- Closes one end of an upright, open-fronted slide housing and holds that end of its front cover.
- Measured from the housing's back face and centreline, in mm.
- Housing end: 120 wide, side walls reaching 77 forward. Two M4 threads, 13 deep, at ±52 and 9 forward.
- Cover: its web bears at 86 forward and is held by two M4 screws from the front, at ±26.5. They lie 5 beyond the housing's end.
- The cover's skirts, from ±42.5 to ±45, reach back from that seat to 77.4. They must not bear.
- The cover runs 10 past the housing.
- Load: the cover's weight and handling. Indoors, dry.
- Four a machine, 240 a year.

Two sets of screws meet here at right angles: one pair runs into the housing's end, the other comes in from the front through the cover. The second pair decides the thickness. An M4 thread in the edge of a 10 mm plate has 3 mm of metal on each side, and 10 mm also ends flush with the cover.

The outline follows the housing, 120 mm wide and 77 deep. A tongue 74 mm wide then rises 9 mm to the cover's seat. It keeps 5.5 mm away from each skirt, which leaves room for the 4.5 mm radius at its foot. The shoulders stop at 77, so the skirts hang 0.4 mm clear and the cover rests on its web alone.

I mill it from 6061 plate, as outline, counterbores and tapped edge need no special tool. The housing screws' heads are sunk 4.4 mm, so nothing stands proud.

CAD program (CadQuery, mm):

```python
"""Z cap. y runs forward to the cover, and y = 0 lies 8 in front of the housing's back face; z = 0 lies on the housing's end."""

import cadquery as cq

SLIDE_W = 120
COVER_W, COVER_H, COVER_T, COVER_HOLE_Y = 90, 12, 3, 26.5
Z_DEPTH = 69
Z_FLOOR_T = 8
Z_CAP_T = 10
Z_CAP_HOLE = (52, 1)
CLEAR = {3: 3.4, 4: 4.5, 5: 5.5, 6: 6.6, 8: 9}
COUNTERBORE = {3: (6.5, 3.4), 4: (8, 4.4), 5: (9.5, 5.4), 6: (11, 6.4), 8: (14, 8.6)}


def pair(v):
    return (-v, v)


def mirrored(half):
    """The corners of a section that is symmetric about u = 0."""
    return half + [(-c[0], *c[1:]) for c in half[::-1]]


def tongue(depth):
    """From the right wall's edge up to the seat of the cover, between its skirts."""
    return [(COVER_W / 2 - 8, depth, 4.5), (COVER_W / 2 - 8, depth + COVER_H - COVER_T, 1)]


# Corners (u, v, radius)
corners = mirrored([(SLIDE_W / 2, -Z_FLOOR_T, 1.5), (SLIDE_W / 2, Z_DEPTH, 1), *tongue(Z_DEPTH)])

cap = cq.Workplane("XY").polyline([c[:2] for c in corners]).close().extrude(Z_CAP_T)
for u, v, radius in corners:
    cap = cap.edges("|Z").edges(cq.selectors.NearestToPointSelector((u, v, Z_CAP_T / 2))).fillet(radius)

cap = (
    cap.copyWorkplane(cq.Workplane("XY", origin=(0, 0, Z_CAP_T)))
    .pushPoints([(x, Z_CAP_HOLE[1]) for x in pair(Z_CAP_HOLE[0])])
    .cboreHole(CLEAR[4], *COUNTERBORE[4])
)

# Tapped holes for the cover
cover_holes = (
    cq.Workplane("XZ", origin=(0, Z_DEPTH + COVER_H - COVER_T, Z_CAP_T / 2))
    .pushPoints([(x, 0) for x in pair(COVER_HOLE_Y)])
    .circle(4 / 2)
    .extrude(10)
)

result = cap.cut(cover_holes)
```
